- Holds a small upright circuit board beside one levelling screw of a vibration isolation platform. The board carries two limit switches and a Hall height sensor.
- Datum: the floor of a channel in the aluminium base plate, at the channel's middle, where the post ends up. The channel is 10.2 mm wide, 27 mm long with ends rounded to 4.5 mm, and 1 mm deep.
- The plate is 9 mm thick there, and its underside is 3 mm above the bench.
- Board: 1.6 mm thick, square to the channel, its back 5 mm from the middle. Its two 3.2 mm holes are on the centreline, 18 and 44 mm up.
- Fitting: post and board come down together, then slide 4 mm along the channel to bring one switch under and one over the moving seat's rim.
- A 6 mm magnet on the floating table hangs 19 mm to the side, from 45 mm up.
- The table's underside comes down to 57.5 mm.
- Only switch and plug forces act.
- Quantity: 800 a year, four per platform.

With only switch and plug forces to carry, a plain length of 10 mm square bar is enough. It is sawn to 50 mm and tapped in a jig, which needs no milling.

The bar fits the 10.2 mm channel, whose sides keep it from turning while it slides its 4 mm and while its screw is tightened. One M4 thread in the foot, 8.5 mm deep, takes that screw from below, where its head can be sunk in the base plate.

Two M3 threads cross the post at 18 and 44 mm for the board. They go right through, so there are no blind holes to clear and the post can be fitted either way round. The foot's drilling stops 6.6 mm short of the lower one.

The 50 mm length leaves 4.5 mm of metal above the upper thread and 7.5 mm below the table. Aluminium matters here: a steel post 11 mm from the magnet would pull on the floating table and disturb the height reading.

The model, in CadQuery:

```python
"""Board post; z = 0 is the bench, 12 mm below the channel's floor."""

import cadquery as cq

BASE_T = 10
FOOT_H = 3
POST_H = 50
TOP_THREAD = 8.5
FLOOR = FOOT_H + BASE_T
CHANNEL_DEPTH = 1
CARD_SCREW_Z = (30, 56)
CARD_POST_W = 10
CHANNEL_Z = FLOOR - CHANNEL_DEPTH
PITCH = {3: 0.5, 4: 0.7, 5: 0.8, 6: 1, 12: 1.5, 22: 1.5}


def tapped(body, face, d, depth):
    """A blind thread into the middle of a face, drilled two pitches deeper."""
    return (
        body.faces(face).workplane()
        .hole(d, depth)
        .faces(face).workplane()
        .hole(d - PITCH[d], depth + 2 * PITCH[d])
    )


post = (
    cq.Workplane("XY", origin=(0, 0, CHANNEL_Z))
    .rect(CARD_POST_W, CARD_POST_W)
    .extrude(POST_H)
)
post = tapped(post, "<Z", 4, TOP_THREAD)

result = (
    post.copyWorkplane(cq.Workplane("XZ", origin=(0, -CARD_POST_W / 2, 0)))
    .pushPoints([(0, z) for z in CARD_SCREW_Z])
    .hole(3)
)
```
